- Holds the rear ends of four air muscles away from the knuckles, on the back of a glove.
- Datum: x = 0 at the knuckle end, y = 0 on the centre line, z = 0 on the glove. A soft plate lies below z = 2. In front of the frame it rises to z = 13, and there the fingers' thrust presses it toward +x. The ends of a hand strap, 15 mm wide, lie flush in it from x = 40 to 55, and the frame is sewn to both.
- Muscle axes: from x = 70, y = ±7.5 and ±22.5, z = 10.5, toward x = −10.5, y = −30, −9, 12 and 33, z = 16.5.
- Each muscle is put in from behind. It is 7.3 mm thick at rest and 12 when full. Its rear bulb, a cone growing to 10.6 mm at 5.4 mm behind x = 70, must seat.
- A line guide straddles the front on four keels, 5 mm wide and 8.4 round their 2.2 mm tapping screws. Screws: x = 9.5, y = −28.1, −8.6, 10.9, 30.4. Keels land at z = 6.5 and pull toward −x. The guide's wall, 73 × 2.5, stands at z = 4.5 in front of x = 0.
- Load: 60 N per muscle, all four at once. 10 a year.

Four muscles at 60 N squeeze this frame with 240 N, and they pull above it, so it bends as well. I print it flat in ABS, with the layers running along the side strips that bear the load.

The strips are 4.5 mm wide and 8 mm high, with a 6 × 2.5 mm flange inside, through which the frame is sewn down. At the front each sees 120 N acting about 10 mm above its centre: roughly 23 MPa, and up to 30 with fillets and stitch holes, against about 35 for printed ABS. At the front bar's 6.5 mm height the sum would be 36.

Each muscle passes a 9 mm throat, and its bulb seats behind it on π/4 × (10.6² − 9²) = 25 mm², so 60 N presses with 2.4 MPa.

The front bar keeps a lip 2.5 mm wide and 2 mm above the keels' pads. It takes the guide's pull, so the screws only hold the guide down. Their 1.75 mm pilot holes are drilled after printing.

CAD program (CadQuery, mm):

```python
"""Frame. Knuckle bar, side strips and wrist bar in one: it holds the muscles' rear ends off the knuckles."""

import math
import cadquery as cq

PLAY = 0.25  # clearance in the seats of printed, moulded and laser-cut pieces
GUIDE_PITCH, GUIDE_MIDDLE, RING_PITCH = 21, 1.5, 15
FINGERS = {name: {"guide": GUIDE_MIDDLE + k * GUIDE_PITCH, "ring": k * RING_PITCH} for name, k in (
    ("index", -1.5),
    ("middle", -0.5),
    ("ring", 0.5),
    ("little", 1.5))}
PLATE = 2
PLATE_HALF = 41
PLATE_TAPER = 7
BAR_WIDTH, BAR_HEIGHT, BAR_R, STRIP_WIDTH, STRIP_BEVEL = 6, 6.5, 1.5, 4.5, 2
STRIP_HEIGHT = 8  # the muscles pull above the side strips and bend them, so these stand higher than the knuckle bar
FLOOR, FLANGE, WINDOW_R = 2.5, 6, 6  # a flange stiffens the bars and strips, round a window in frame and plate
FRAME_TOP, STRIP_TOP, FLOOR_TOP = PLATE + BAR_HEIGHT, PLATE + STRIP_HEIGHT, PLATE + FLOOR
WRIST_BAR_X, RING_D, RING_Z, SADDLE_Z = 64, 14, 10.5, 11
WRIST_BAR_BACK = WRIST_BAR_X + BAR_WIDTH
RING_MOUTH, RING_BORE, THROAT_D, THROAT, BOSS_D = 11, 10.5, 9, 1, 13  # the muscle swells inside its ring, and is seated behind it
STITCH_D, STITCH_SPAN = 2, 5  # pairs of holes in the flange, for the thread that holds the frame down
WALL = 2.5
WALL_HALF = 36.5
KEEL = 5
KEEL_STEP = 2.5
KEEL_BOSS_D = 8.4
PAD_TOP, SCREW_X, KEEL_FLARE = 6.5, 9.5, (10, 5)  # the keel widens between these distances from the screw
SCREW_PILOT = 1.75
GUIDE_X = -10.5
GUIDE_Z = 16.5
STRAP_X = 40
STRAP_WIDTH = 15
BLADDER_WALL = 0.2
NECK_WALL = 0.3
SKIN = 2 * (BLADDER_WALL + NECK_WALL)
BARB_X = 3.8
BULB_D = 9.6
BULB_CONE = 1.6
LIP_D = 7.8
BOSS = BARB_X + BULB_CONE


def edge_y(x):
    """Half the width of the plate and the frame."""
    return PLATE_HALF - x * math.tan(math.radians(PLATE_TAPER))


def edge_place(side, along):
    """On the plate's edge, with y pointing inward; side -1 is the thumb's."""
    place = cq.Location((0, side * PLATE_HALF, 0), (0, 0, 1), -side * PLATE_TAPER) * cq.Location((along, 0, 0))
    return place if side < 0 else place * cq.Location((0, 0, 0), (0, 0, 1), 180)


def muscle_place(name):
    """From the back of the wrist bar, with -x through the knuckle guide."""
    finger = FINGERS[name]
    ring = cq.Vector(WRIST_BAR_BACK, finger["ring"], RING_Z)
    back = (ring - cq.Vector(GUIDE_X, finger["guide"], GUIDE_Z)).normalized()
    return cq.Location(cq.Plane(origin=ring, xDir=back, normal=back.cross(cq.Vector(0, 0, 1).cross(back))))


def keel_place(name):
    """Under the screw of a keel, with -x toward the knuckle."""
    finger = FINGERS[name]
    slant = math.atan2(finger["ring"] - finger["guide"], WRIST_BAR_BACK - GUIDE_X)
    y = finger["guide"] + (SCREW_X - GUIDE_X) * math.tan(slant)
    return cq.Location((SCREW_X, y, 0), (0, 0, 1), math.degrees(slant))


STITCHES = [*(cq.Location((WRIST_BAR_X - FLANGE / 2, k * RING_PITCH, 0), (0, 0, 1), 90) for k in (-1, 0, 1)),
            *(edge_place(side, x) * cq.Location((0, STRIP_WIDTH + FLANGE / 2, 0))
              for side in (-1, 1) for x in (SCREW_X + 2 * BAR_WIDTH, STRAP_X + STRAP_WIDTH / 2))]
KEELS = [keel_place(name) for name in FINGERS]


def turned(profile):
    """A body of revolution about x, from (x, diameter) corners."""
    return cq.Workplane("XY").polyline([(x, d / 2) for x, d in profile]).close().revolve(360, (0, 0), (1, 0))


def plate_outline(x0, x1, z, inset=0.0):
    y0, y1 = edge_y(x0) - inset, edge_y(x1) - inset
    return (
        cq.Workplane("XY", origin=(0, 0, z))
        .polyline([(x0, -y0), (x1, -y1), (x1, y1), (x0, y0)])
        .close()
    )


def arch(origin, width, foot):
    """A round arch about the origin, seen from the wrist, standing on a foot that far below."""
    r = width / 2
    return (
        cq.Workplane("YZ", origin=origin)
        .moveTo(-r, -foot)
        .lineTo(r, -foot)
        .lineTo(r, 0)
        .threePointArc((0, r), (-r, 0))
        .close()
    )


def keel_seat(place, z, height):
    """The room of a keel behind its step: narrow in front, and wide round the screw."""
    narrow, wide, reach = KEEL / 2 + PLAY, KEEL_BOSS_D / 2 + PLAY, SCREW_X - GUIDE_X
    behind_step = (
        cq.Workplane("XY")
        .box(WRIST_BAR_BACK, 2 * PLATE_HALF, height, centered=(False, True, False))
        .translate((KEEL_STEP, 0, z))
    )
    keel = (
        cq.Workplane("XY", origin=(0, 0, z))
        .moveTo(-reach, -narrow)
        .lineTo(-KEEL_FLARE[0], -narrow)
        .lineTo(-KEEL_FLARE[1], -wide)
        .lineTo(0, -wide)
        .threePointArc((wide, 0), (0, wide))
        .lineTo(-KEEL_FLARE[1], wide)
        .lineTo(-KEEL_FLARE[0], narrow)
        .lineTo(-reach, narrow)
        .close()
        .extrude(height)
    )
    return cq.Workplane(obj=keel.val().moved(place)).intersect(behind_step)


opening = (
    plate_outline(BAR_WIDTH + FLANGE, WRIST_BAR_X - FLANGE, 0, STRIP_WIDTH + FLANGE)
    .extrude(FRAME_TOP)
    .edges("|Z")
    .fillet(WINDOW_R)
)
stitches = (
    cq.Workplane("XY")
    .pushPoints([(place * cq.Location((x, 0, 0))).toTuple()[0]
                 for place in STITCHES for x in (-STITCH_SPAN / 2, STITCH_SPAN / 2)])
    .circle(STITCH_D / 2)
    .extrude(FRAME_TOP)
)

# four arches, with a saddle between them
rings = (
    cq.Workplane("XY")
    .box(BAR_WIDTH, 3 * RING_PITCH, SADDLE_Z - PLATE, centered=(False, True, False))
    .translate((WRIST_BAR_X, 0, PLATE))
)
for finger in FINGERS.values():
    rings = rings.union(arch((WRIST_BAR_X, finger["ring"], RING_Z), RING_D, RING_Z - PLATE).extrude(BAR_WIDTH))

seat_d = BULB_D + SKIN
seat = BOSS - BULB_CONE * (seat_d - THROAT_D) / (BULB_D - LIP_D)
bore = turned([(-BAR_WIDTH - 1, 0), (-BAR_WIDTH - 1, RING_MOUTH), (0, RING_BORE), (seat - THROAT, THROAT_D), (seat, THROAT_D), (BOSS, seat_d), (BOSS, 0)])
boss = arch((BOSS, 0, 0), BOSS_D, RING_Z).extrude(-BOSS - BAR_WIDTH / 2)

strips = (
    plate_outline(BAR_R, WRIST_BAR_BACK, FLOOR_TOP)
    .extrude(STRIP_TOP - FLOOR_TOP)
    .cut(plate_outline(BAR_R, WRIST_BAR_BACK, FLOOR_TOP, STRIP_WIDTH).extrude(STRIP_TOP - FLOOR_TOP))
    .faces(">Z")
    .edges("not >X")
    .fillet(BAR_R)
)

frame = (
    plate_outline(0, WRIST_BAR_BACK, PLATE)
    .extrude(BAR_HEIGHT)
    .cut(plate_outline(BAR_WIDTH, WRIST_BAR_X, FLOOR_TOP, STRIP_WIDTH).extrude(BAR_HEIGHT))
    .faces(">Z")
    .edges()
    .filter(lambda e: e.Center().x < WRIST_BAR_X - BAR_R)
    .fillet(BAR_R)
    .faces("<Z")
    .edges("<Y or >Y")
    .chamfer(STRIP_BEVEL)
    .union(strips)
    .cut(opening)
    .cut(stitches)
)
for place in KEELS:
    frame = frame.union(keel_seat(place, PLATE, PAD_TOP - PLATE)).cut(keel_seat(place, PAD_TOP, BAR_HEIGHT))

wall = (
    cq.Workplane("XY")
    .box(WALL, 2 * WALL_HALF, FLOOR, centered=(False, True, False))
    .translate((-WALL, 0, PLATE))
)
frame = frame.union(wall).union(rings)

for name in FINGERS:
    frame = frame.union(cq.Workplane(obj=boss.val().moved(muscle_place(name))))
for name in FINGERS:
    frame = frame.cut(cq.Workplane(obj=bore.val().moved(muscle_place(name))))

# the tilted bosses end on the plate
below = cq.Workplane("XY", origin=(0, 0, PLATE)).rect(4 * PLATE_HALF, 4 * PLATE_HALF).extrude(-RING_Z)
screws = (
    cq.Workplane("XY")
    .pushPoints([place.toTuple()[0] for place in KEELS])
    .circle(SCREW_PILOT / 2)
    .extrude(FRAME_TOP)
)
result = frame.cut(below).cut(screws)
```
